- Keeps dry dust out of a small crawler's hull, under a lid that is taken off for service and must bring its seal with it.
- Datum: x forward from the rear axle, y from the middle.
- The hull's top edge is 194 mm over two walls, each 6.35 thick. It is level from x = 202 back to x = -17.5, then falls at 45 degrees to x = -50. The corner is rounded to 3 mm.
- At the front it lands on half of a 19 mm sill centred on x = 202, where the next cover's seal meets it. At the tail it lands on a lip 13 mm long.
- Lid and hull stand 1 mm apart on steel rings, 6 mm outside, round the screws: at y = ±93.8 for x = -4, 35 and 197 and 20 mm up the slope, and at x = 197, y = ±35.
- The rings must not drop out when the lid is lifted.
- 100 a year.

The seal has to fill a fixed gap of 1 mm and leave with the lid. I use self-adhesive closed-cell foam, 1.5 mm thick, which the gap squeezes by a third. It is laser-cut as one closed frame, so no corner has a joint, and laid into the lid's bend.

The frame is 197 mm wide with side strips of 10 mm. They cover the 6.35 mm walls and leave foam on both sides of each screw. The front strip is also about 10 mm and ends 0.15 mm past the middle of the sill, so the two seals press together there. The tail strip is 11 mm, within the 13 mm lip.

The ten holes are 5.7 mm for rings of 6, so the foam grips the rings and holds them when the lid is off.

CAD program (CadQuery, mm):

```python
"""Lid gasket."""

import math
import cadquery as cq

SIDES = (-1, 1)  # near, far
HULL_Y = 97
WALL = 6.35
WALL_CORNER = 3
FLOOR_Z, DECK_Z, TAIL_X, NOSE_X = 24, 118.5, -50, 279  # the hull's underside and top edge, its tail and nose
TAIL_BILGE, NOSE_BILGE, TAIL_Z, NOSE_Z, LIP = 20, 14, 86, 63, 13  # lower chamfers, tops of the end walls, their lips
HULL_LINE = [(TAIL_X + DECK_Z - TAIL_Z, DECK_Z), (TAIL_X, TAIL_Z), (TAIL_X, FLOOR_Z + TAIL_BILGE), (TAIL_X + TAIL_BILGE, FLOOR_Z),
             (NOSE_X - NOSE_BILGE, FLOOR_Z), (NOSE_X, FLOOR_Z + NOSE_BILGE), (NOSE_X, NOSE_Z), (NOSE_X - DECK_Z + NOSE_Z, DECK_Z)]
SKIN_Y = HULL_Y + 1.5  # gasket and lid stand out past the walls
EDGE_SCREW_Y = HULL_Y - WALL / 2
LID_SCREW_X = (-4, 216)
SLOPE_SCREW = 20
GASKET, GASKET_W = 1.5, 10  # foam: free, wide
GASKET_BUTT = 0.15  # this gasket and the next cover's each reach so far past the seam's middle, and their holes grip the rings by as much
GASKET_STOP = (6, 3.1)  # shim rings in its holes, which the covers are screwed down on
SEAM_X = 202
SILL_SCREWS = (10, 70)
DECK_HOUSING_X = (41, 191)
DECK_SCREW_OUT = 6


def polar(start, length, angle):
    return start[0] + length * math.cos(math.radians(angle)), start[1] + length * math.sin(math.radians(angle))


def heading(a, b):
    return math.degrees(math.atan2(b[1] - a[1], b[0] - a[0]))


def meet(a, angle_a, b, angle_b):
    """Where the line through a meets the line through b."""
    return polar(a, math.dist(a, b) * math.sin(math.radians(angle_b - heading(a, b))) / math.sin(math.radians(angle_b - angle_a)), angle_a)


def inset(points, gap):
    """An open line moved to its left by gap."""
    ways = [heading(a, b) for a, b in zip(points, points[1:])]
    corners = [meet(polar(p, gap, u + 90), u, polar(p, gap, v + 90), v) for p, u, v in zip(points[1:], ways, ways[1:])]
    return [polar(points[0], gap, ways[0] + 90), *corners, polar(points[-1], gap, ways[-1] + 90)]


LID_SCREWS = [((x, DECK_Z), 90) for x in LID_SCREW_X] + [(polar(HULL_LINE[1], SLOPE_SCREW, 45), 135), (polar(HULL_LINE[6], SLOPE_SCREW, 135), 45)]
DECK_SCREWS = [((x + k * DECK_SCREW_OUT, DECK_Z), 90) for x, k in zip(DECK_HOUSING_X, SIDES)]
ROOF_SCREWS = LID_SCREWS + DECK_SCREWS


def slanted(point, angle):
    """A workplane in side view whose z points along the angle and whose x runs across the hull."""
    normal = (math.cos(math.radians(angle)), 0, math.sin(math.radians(angle)))
    return cq.Workplane(cq.Plane(origin=(point[0], 0, point[1]), xDir=(0, 1, 0), normal=normal))


def strip(outer, inner, half_width):
    """The space between two lines in side view, across the hull."""
    return cq.Workplane("XZ", origin=(0, half_width, 0)).polyline(outer + inner[::-1]).close().extrude(2 * half_width)


inner = [(SEAM_X + GASKET_BUTT, DECK_Z), *HULL_LINE[:2]]
outer = inset(inner, -GASKET)
opening = [(SEAM_X - GASKET_W, DECK_Z), HULL_LINE[0], polar(HULL_LINE[1], LIP - 2, 45)]

gasket = strip(outer, inner, SKIN_Y)
for (x, z), radius in ((outer[1], WALL_CORNER + GASKET), (inner[1], WALL_CORNER)):
    gasket = gasket.edges(cq.selectors.NearestToPointSelector((x, 0, z))).fillet(radius)

gasket = gasket.cut(strip(inset(opening, -2 * GASKET), inset(opening, GASKET), SKIN_Y - GASKET_W))

hole_radius = GASKET_STOP[0] / 2 - GASKET_BUTT
for point, way in ROOF_SCREWS:
    gasket = gasket.cut(
        slanted(point, way)
        .pushPoints([(side * EDGE_SCREW_Y, 0) for side in SIDES])
        .circle(hole_radius)
        .extrude(2 * GASKET, both=True)
    )
gasket = gasket.cut(
    cq.Workplane("XY", origin=(SEAM_X, 0, DECK_Z))
    .rarray(*SILL_SCREWS, 2, 2)
    .circle(hole_radius)
    .extrude(2 * GASKET, both=True)
)

result = gasket
```
